Each drive wheel of a household robot vacuum needs a hub between its gearbox shaft and its soft tyre, 1,000,000 a year in all. From the tyre's middle plane, positive toward the gearbox, the shaft is 7.9 mm across with two flats 6 mm apart from +2.6 to its end at -4, where it has a pilot for a 2.9 mm screw; a 15.6 mm bearing boss round it ends at +3.2; the gearbox's 5 mm stub for a gear pin, 18 mm from the shaft's axis, ends at +6.6; and the tyre, 64 mm outside and 16 mm wide, is moulded on a 56 mm seat. The wheel carries up to 12.4 N, turns at 88 rpm with 0.11 N m and sees 0.6 N m at stall, among dust and hair.

The boss reaches inside the tyre's width, so the hub is dished: a 2 mm web in the middle plane, with the rim standing 8 mm to each side. The rim surrounds the boss for 4.8 mm, which makes a longer path for dust only if the web is closed.

ABS suits an injection mould that parts at the rim's crest, where the diameter is 56 mm; the edges fall by 0.3 mm. The rim is 1.5 to 1.9 mm thick. Six 1.4 mm ribs on the side away from the gearbox stiffen the web, which has no holes. Six of 11 mm would lighten it by 6 x 95 x 2 = 1140 mm³, or about 1.2 g, but would let dust and hair straight through to the bearing boss, past the rim.

The socket has flats 6.1 mm apart and ends on a 2 mm floor, through which the screw clamps the hub to the shaft. Only the deepest 2.8 mm is true to size; the rest opens by 1° so that it leaves the mould.

That land is the weak point. At 0.6 N m its edges see about 600 / (4.4 x 2.8) = 49 MPa, beyond ABS's yield, until the rest of the socket and the screw's clamping help. Rated load gives 9 MPa. Repeated stalls must be tested.

The model, in CadQuery:

```python
"""Wheel hub."""

import math
import cadquery as cq

DRAFT = 0.6  # degrees, on walls over 3 mm high
LAND = 2.8  # length of a fit that is moulded without draft
BIG_CLEAR = 3.2
TYRE_W = 16
RIM_D = 56


def turned(*profile):
    """The profile (radius, z) revolved about the upright axis."""
    return cq.Workplane("XZ").polyline(profile).close().revolve(360, (0, 0, 0), (0, 1, 0))


def seat(d, width, end, mouth):
    """A bore with two flats that is true to size over the land at its end, and opens by a degree toward its mouth."""
    edge = end + math.copysign(LAND, mouth - end)
    flare = abs(mouth - edge) * math.tan(math.radians(1))
    r, w = d / 2, width / 2
    bore = turned((0, end), (r, end), (r, edge), (r + flare, mouth), (0, mouth))
    flats = (
        cq.Workplane("XZ")
        .polyline([(-w, end), (w, end), (w, edge), (w + flare, mouth), (-w - flare, mouth), (-w, edge)])
        .close()
        .extrude(d, both=True)
    )
    return bore.intersect(flats)


half, r = TYRE_W / 2, RIM_D / 2

body = turned(
    (0, -6), (5.7, -6), (5.8, -1), (r - 1.9, -1), (r - 1.8, -half), (r - 0.3, -half), (r, 0),
    (r - 0.3, half), (r - 1.8, half), (r - 1.9, 1), (5.8, 1), (5.75, 2.4), (0, 2.4),
)

rib_start, rib_end = 5, r - 1.2
ribs = (
    cq.Workplane("XY", origin=(0, 0, -1))
    .polarArray((rib_start + rib_end) / 2, 0, 360, 6)
    .rect(rib_end - rib_start, 1.4)
    .extrude(-4.5, taper=DRAFT)
)

screw_hole = cq.Workplane("XY", origin=(0, 0, -6)).circle(BIG_CLEAR / 2).extrude(2)

result = body.union(ribs).cut(seat(8, 6.1, -4, 2.4)).cut(screw_hole)
```
